Needed: the body of a small air-operated disc brake that parks a hand-guided tool.

Datum: the swivel's axis, and the disc face that the piston presses; plus is toward the piston.
- Disc: 165 mm across, 6 thick. Behind it is a housing 96 across.
- Linings: 17.4 across, 4 thick, at radius 72. The fixed one is bonded to this body, 0.1 off the disc.
- The piston's shoe is 17.9 across and needs guiding against the disc's drag.
- Air cylinder: 54.5 square, mounted at +25, with four M5 screws on a 38 mm square that reach 10 into this body. Push up to 880 N.
- A bracket lies against one side, 27.5 from the middle, with M6 screws at radius 95, heights +6 and −12, reaching 11 in.
- The tool is moved by hand. 40 a year.

The push must close on itself round the disc's rim, so the body is a C, milled from 6061-T6 flat bar 55 wide. Aluminium is chosen because the operator moves this mass about.

The piston's arm is 22 thick. An 18 mm bore through it guides the shoe with 0.1 play, and the four M5 threads are 13 deep round it. The opposite arm starts at radius 58, which clears the housing by 10. Its face is at −10.1: 6 of disc, 0.1 of gap and 4 of lining.

The throat is at radius 86, 3.5 outside the disc. Behind it are 18 mm of metal, which also hold the two M6 side threads. Force is no problem: at the root of the 12.9 mm arm, 880 N × 14 mm gives 8 MPa. The thickness is there so that the arms stay parallel and the linings wear evenly.

The model, in OpenSCAD:

```openscad
// Tool caliper.

$fn = 96;
eps = 0.01;

LINING_T = 4;
ANVIL_GAP = 0.1;
CALIPER_GAP = 3;
CALIPER_T = 22;

disc_t = 6;
track = 72;
lining = 18;
width = 55;
height = 48;
nose = 45;
anvil = 58;
throat = 86;
back = 104;
bolts = 38;  // ISO 21287 cylinder 40 x 5
screw = 5;

CALIPER_TOP = CALIPER_GAP + CALIPER_T;
TOOL_STRIP_BOLTS = [[95, 6], [95, -12]];
PITCH = [[4, 0.7], [5, 0.8], [6, 1], [8, 1.25], [10, 1.5], [12, 1.75], [16, 2], [20, 2.5]];
anvil_face = -disc_t - ANVIL_GAP - LINING_T;

// Blind thread, down from the origin; the drill that makes it goes on for three pitches.
module tapped(d, depth) {
    pitch = lookup(d, PITCH);
    core_r = (d - pitch) / 2;
    core_depth = depth + 3 * pitch;
    rotate_extrude()
        polygon([
            [0, eps], [d / 2, eps], [d / 2, -depth], [core_r, -depth],
            [core_r, -core_depth], [0, -core_depth - core_r / tan(59)]
        ]);
}

// Through hole with a countersunk mouth, down from the origin.
module bored(d, depth) {
    sink = d + 1.2;
    rotate_extrude()
        polygon([
            [0, eps], [sink / 2 + eps, eps], [d / 2, -(sink - d) / 2],
            [d / 2, -depth - eps], [0, -depth - eps]
        ]);
}

module caliper_section() {
    polygon([
        [anvil, CALIPER_TOP - height], [back, CALIPER_TOP - height],
        [back, CALIPER_TOP], [nose, CALIPER_TOP], [nose, CALIPER_GAP],
        [throat, CALIPER_GAP], [throat, anvil_face], [anvil, anvil_face]
    ]);
}

module caliper_holes() {
    translate([track, 0, CALIPER_TOP])
        bored(lining, CALIPER_T);
    for (a = [-1, 1], b = [-1, 1])
        translate([track + a * bolts / 2, b * bolts / 2, CALIPER_TOP])
            tapped(screw, 13);
}

difference() {
    rotate([90, 0, 0])
        linear_extrude(width, center = true)
            caliper_section();
    caliper_holes();
    for (p = TOOL_STRIP_BOLTS)
        translate([p[0], width / 2, p[1]])
            rotate([-90, 0, 0])
                tapped(6, 13);
}
```
